We need the sliding lower section of a shower stool's leg, 400,000 a year.

Heights are from its lower end, which stands on a steel washer in a rubber foot. The foot takes a 28 mm round and covers the first 25 mm.
- Inside slides a 25.0 mm tube with a 25.2 mm bearing on its end. At the lowest setting that tube ends at 4 mm and is straight up to 255 mm.
- An 8 mm pin comes out of the tube at 50 mm in that setting and must lock the leg there, and again in steps of 30 mm or less over at least 150 mm.
- At the tallest setting, 50 mm of tube must remain inside.
- A collar with a 2 mm lip caps the top. Its skirt covers 17 mm, and two 4 mm pips catch 10 mm below the top, at right angles to the pin.

Load: 1,125 N from the pin. Wet, soapy use.

Stock 28 × 1.2 mm tube in 6063-T6 suits the foot and leaves a 25.6 mm bore: 0.4 mm of play on the bearing and 0.6 mm on the tube. It is sawn, drilled in a jig, deburred and anodised; a 10 µm coat hardly touches the fit.

At 247 mm long, leg and lip end at 249 mm, short of the tube's bend. Eight 8.5 mm holes run up one side from 50 to 225 mm at a 25 mm pitch. That gives 175 mm of travel and leaves 247 − 4 − 175 = 68 mm of tube inside. The top hole ends just under the collar's skirt.

The pin bears on the edge of one hole: 1,125 / (8 × 1.2) = 117 MPa. If deburring takes 0.3 mm off the edge it is 156 MPa, which the alloy still bears. Two 5 mm cross holes, 10 mm below the top, take the collar's pips.

CAD program (OpenSCAD, mm):

```openscad
// Outer leg.

$fn = 96;

LEG_D = 28;
LEG_TOP = 259;
LEG_WALL = 1.2;
LEG_BOTTOM = 12;
HOLE_D = 8.5;
HOLE_Z = 62;
HOLE_PITCH = 25;
HOLE_COUNT = 8;
LEG_HOLES = [for (k = [0 : HOLE_COUNT - 1]) HOLE_Z - LEG_BOTTOM + k * HOLE_PITCH];  // from the tube's lower end
CATCH_HOLE = 5;
PIP_DROP = 10;

module leg() {
    linear_extrude(LEG_TOP - LEG_BOTTOM)
        difference() {
            circle(d = LEG_D);
            circle(r = LEG_D / 2 - LEG_WALL);
        }
}

module leg_holes() {
    for (z = LEG_HOLES)
        translate([0, 0, z])
            rotate([0, 90, 0])
                cylinder(d = HOLE_D, h = LEG_D);
}

module catch_hole() {
    translate([0, 0, LEG_TOP - LEG_BOTTOM - PIP_DROP])
        rotate([90, 0, 0])
            cylinder(d = CATCH_HOLE, h = 2 * LEG_D, center = true);
}

difference() {
    leg();
    leg_holes();
    catch_hole();
}
```
